A cloth cutter's fixed blade has to stand 7.55 mm above the steel leg that carries it. Design the post between them.

Take the leg's upper face as z 0 and the post's axis as centre. The leg is 2 mm thick, with a 3.2 mm hole countersunk from below for an M3 head that stands 0.25 mm proud. The leg starts to bend up, on the post's side, 2.6 mm from the axis, with a 3 mm inside radius. The fixed blade, 0.6 mm thick with a 3.4 mm hole, lies on the post's far end under a 0.5 mm washer. It wears out, so it must come off while the post stays put. Cutting pushes sideways on the blade with about 12 N. 20,000 a year, indoors.

The blade has to come off alone, so the post gets its own screw from below and the blade another from above. One M3 thread right through serves both and is quicker to tap than two blind holes. With 5 mm screws the lower one reaches in 2.75 mm and the upper one 3.9 mm, which leaves 0.9 mm between their ends.

The outside is 5 mm. A post wider than 5.2 mm would ride up on the leg's bend and tilt the blade. The wall outside the thread is then 1 mm, ample for 12 N.

I turn it from free-cutting brass bar, which taps cleanly and does not rust. The length of 7.55 mm sets the blade's height, so it is the dimension to hold.

CAD program (FreeCAD, mm):

```python
"""Counter spacer. It stands on z 0, the leg's upper face; the heights below count from the tool's motor axis."""

import FreeCAD as App
import Part
from FreeCAD import Vector

BLADE_Z, BLADE_T = 11.5, 1
BLADE_TOP = BLADE_Z + BLADE_T
FOOT_SEAT_Z = 3.5
FOOT_T = 2
LEG_TOP = FOOT_SEAT_Z + FOOT_T
COUNTER_Z = BLADE_TOP + 0.55  # underside of the fixed blade's root, clear of the turning blade, which BLADE_Z and BLADE_T describe; its cutting end is bent down to bear on that blade
POST_D, POST_H = 5, COUNTER_Z - LEG_TOP

outside = POST_D
bore = 3
length = POST_H

result = Part.makeCylinder(outside / 2, length).cut(Part.makeCylinder(bore / 2, length))
Part.show(result)
```
